A 530 g battery pack stands in a bay under a robot mower and must not rattle when the mower crosses roots and kerbs. This part takes up the play above the pack. The datum is the middle of the pack's top.

- Pack top: flat, 88 x 29 mm.
- Bay roof: 2 mm above the pack's top, give or take the tolerances of pack, hatch and bay.
- A socket of 13.9 x 7.5 mm rises from the pack 8 mm behind the datum. Its lead leaves through an 18 mm hole in the roof, centred over it.
- The part must stay on the pack while the pack is put in from below.
- Dry room; 30,000 a year.

Play that varies from mower to mower asks for something soft, so the pad is foam, 3 mm thick free and squeezed to 2 mm. That third of its thickness keeps it in touch if the gap grows by some tenths.

Between the front edge of the pack's top and the edge of the roof hole lies a strip 13.5 mm wide. A pad 12 mm wide fits into it, so it presses on solid roof over its whole area and stays clear of the socket. It is 80 mm long, nearly the length of the pack, which keeps the pack from rocking end to end.

It is cut from self-adhesive sheet on a steel-rule die, with 2 mm corner radii, and stuck to the pack before the pack goes in.

The model, in CadQuery:

```python
"""Battery pad, drawn free. The origin is the middle of its underside, which lies on the pack's top, 8 mm in front of the datum; x runs along the pack's length, z points up."""

import cadquery as cq

PAD_T = 3

result = cq.Workplane("XY").rect(80, 12).extrude(PAD_T).edges("|Z").fillet(2)
```
